- Job: carries the switchgear of a crane's electrical cabinet and hangs the cabinet on the bridge.
- Datum: the middle of the plate, seen from the front.
- Sheet walls, welded on, have outer faces at ±300 and ±240 mm and outer corners of 4.5 mm radius.
- Four cover posts, 14 mm across, are welded on at (±278, ±218).
- Behind it, two vertical bars have M8 threads at (±230, ±210).
- Three switchgear rails lie at heights 140, 0 and −130, with M4 screws at ±182.
- A circuit board stands on M3 studs at 243 ± 34 across and ±44 high.
- Load: up to 50 kg for the full cabinet, shaken by crane travel.
- Indoors, in steam.
- 80 a year.

Nearly everything in the cabinet ends up on this plate, so it is the one thick sheet: 5 mm S235, laser cut to 600 × 480 mm. Five millimetres holds seven turns of M4 thread and ten of M3, so rails and board need no nuts behind a plate that is shut against its bars. In 1.5 mm sheet an M4 thread would have two turns.

The corners follow the walls' 4.5 mm radius, so the weld runs along one edge all round. Four 9 mm holes pass the M8 bolts, whose heads stay inside, behind the cover. The 50 kg puts only about 125 N of shear on each bolt. The six M4 and four M3 holes are tapped after welding, which keeps spatter out of the threads.

CAD program (CadQuery, mm):

```python
"""Cabinet back."""

import cadquery as cq

BOX_BACK = 5
SHEET_T = 1.5
CABINET_W = 600
CABINET_H = 480
CABINET_R = 3
CABINET_BOLTS = [(x, y) for x in (-230, 230) for y in (-210, 210)]
CABINET_RAILS = (140, 0, -130)
RAIL_L = 380
BOARD_AT = (243, 0)
BOARD_HOLES = [(x, y) for x in (-34, 34) for y in (-44, 44)]


def rail_screws(length, heights): return [(x * (length / 2 - 8), y) for y in heights for x in (-1, 1)]


result = (
    cq.Workplane("XY")
    .box(CABINET_W, CABINET_H, BOX_BACK, centered=(True, True, False))
    .edges("|Z")
    .fillet(CABINET_R + SHEET_T)
    .cut(cq.Workplane("XY").pushPoints(CABINET_BOLTS).circle(9 / 2).extrude(BOX_BACK))
    .cut(cq.Workplane("XY").pushPoints(rail_screws(RAIL_L, CABINET_RAILS)).circle(4 / 2).extrude(BOX_BACK))
    .cut(
        cq.Workplane("XY", origin=(*BOARD_AT, 0))
        .pushPoints(BOARD_HOLES)
        .circle(3 / 2)
        .extrude(BOX_BACK)
    )
)
```
